This part is one long side of a small walking robot's body. It joins the body's cross panels and carries four legs. Positions are in mm from the middle of the top edge, x along the body and y up.

- Leg flanges, 22 in diameter and 2.5 thick, sit on the outside at (±90, −11) and (±30, −17). Each has a pilot 6 in diameter and 1.5 long, and two M2.5 × 5 screws on a 17 circle, on the diagonal at 45°.
- The panels offer M2.5 threads behind the plate at y = −6.2, x = −77, −58, −19, 0, 58 and 77, and at y = −30.8, x = 0 and 19.
- The bottom panel's outer face is at y = −37.
- A leg can bend its flange with 1.5 N m.
- Each leg's leads are tied near the lower edge, at about x = ±42 and ±94, with ties 2.5 wide.
- Dry indoor use; four plates a year.

The leg screws settle the thickness. They reach 2.5 mm past the flange, so a 3 mm plate gives them one diameter of thread without a nut behind. At 1.5 N m the flange pivots on its upper rim, with the screws 17 and 5 mm below it. The lower one then takes 1,500 × 17 / (17² + 5²) = 81 N, which that thread bears easily.

The plate is flat 5052-H32, laser-cut, so the outline and the many holes need no tool. The leg threads are drilled and tapped in a jig. Each pilot has a 6.2 mm hole, and the panel screws pass through 2.7 mm holes.

The plate is 215 mm long and 37 deep, tapering to 28 over the last 35 mm at each end. Four 3.2 mm holes, 4 mm in from the lower edge, take the cable ties. Outside corners are rounded to 1 mm.

The model, in build123d:

```python
"""Side plate. Lies flat: x along the spine, y up, the top edge at y = 0."""

import math
from build123d import *

M2_5 = 2.5
CLEAR_M2_5 = 2.7
CLEAR_M3 = 3.2
EDGE_RADIUS = 1
CLINCH_HOLE, CLINCH_DROP = 4.2, 6.2  # M2.5 clinch nuts carry the threads in thin sheet, clear of a channel's bend
PANEL_LENGTH = 61
PANEL_PITCH = 77
SIDE_THICK = 3  # a full thread for the hubs' screws
FLANGE_PITCH = 19
SPINE_LENGTH, SPINE_DEPTH, SPINE_END_DEPTH, SPINE_TAPER = 2 * PANEL_PITCH + PANEL_LENGTH, 37, 28, 35
TOP_SCREWS_Y = (-PANEL_PITCH, FLANGE_PITCH - PANEL_PITCH, -FLANGE_PITCH, 0, PANEL_PITCH - FLANGE_PITCH, PANEL_PITCH)
BOTTOM_SCREWS_Y = (0, FLANGE_PITCH)
HIP_PITCH, END_HUB_Z, MIDDLE_HUB_Z = 60, -11, -17
END_TIE_Y, MIDDLE_TIE_Y, TIE_HOLE_UP = 96, 42, 4  # holes near a side plate's lower edge, where each leg's leads are tied
HUB_CIRCLE = 17
PILOT_HOLE = 6.2
PAIRS = {
    1: ("Front strut", "Front femur plate", "Tibia tube", "Front blade"),
    2: ("Middle strut", "Middle femur plate", "Long tibia tube", "Middle blade"),
    3: ("Middle strut", "Middle femur plate", "Tibia tube", "Middle blade"),
    4: ("Rear strut", "Rear femur plate", "Short tibia tube", "Rear blade"),
}
SIDE_SCREWS = [(y, -CLINCH_DROP) for y in TOP_SCREWS_Y] + [(y, CLINCH_DROP - SPINE_DEPTH) for y in BOTTOM_SCREWS_Y]
HUBS = {pair: ((pair - 2.5) * HIP_PITCH, END_HUB_Z if pair in (1, 4) else MIDDLE_HUB_Z) for pair in PAIRS}
TAPER_FROM = SPINE_LENGTH / 2 - SPINE_TAPER  # where a side plate's lower edge starts to rise
TAPER_ANGLE = math.degrees(math.atan2(SPINE_DEPTH - SPINE_END_DEPTH, SPINE_TAPER))
TIE_EDGES = {  # on a side plate's lower edge, with y into the plate
    pair: Pos(end * TAPER_FROM, -SPINE_DEPTH) * Rot(0, 0, end * slope) * Pos(end * (y - TAPER_FROM), 0)
    for pair, end, y, slope in ((1, -1, END_TIE_Y, TAPER_ANGLE), (2, -1, MIDDLE_TIE_Y, 0), (3, 1, MIDDLE_TIE_Y, 0), (4, 1, END_TIE_Y, TAPER_ANGLE))
}


def hub_holes(start_angle, d=CLINCH_HOLE):
    with BuildSketch() as holes:
        Circle(PILOT_HOLE / 2)
        with PolarLocations(HUB_CIRCLE / 2, 2, start_angle):
            Circle(d / 2)
    return holes.sketch


end = SPINE_LENGTH / 2
with BuildPart() as plate:
    with BuildSketch() as outline:
        Polygon((end, 0), (-end, 0), (-end, -SPINE_END_DEPTH), (-TAPER_FROM, -SPINE_DEPTH), (TAPER_FROM, -SPINE_DEPTH), (end, -SPINE_END_DEPTH), align=None)
        fillet(outline.vertices(), EDGE_RADIUS)
        with Locations(*SIDE_SCREWS):
            Circle(CLEAR_M2_5 / 2, mode=Mode.SUBTRACT)
        with Locations(*HUBS.values()):
            add(hub_holes(45, M2_5), mode=Mode.SUBTRACT)
        with Locations(*[edge * Pos(0, TIE_HOLE_UP) for edge in TIE_EDGES.values()]):
            Circle(CLEAR_M3 / 2, mode=Mode.SUBTRACT)
    extrude(amount=SIDE_THICK)

result = plate.part
```
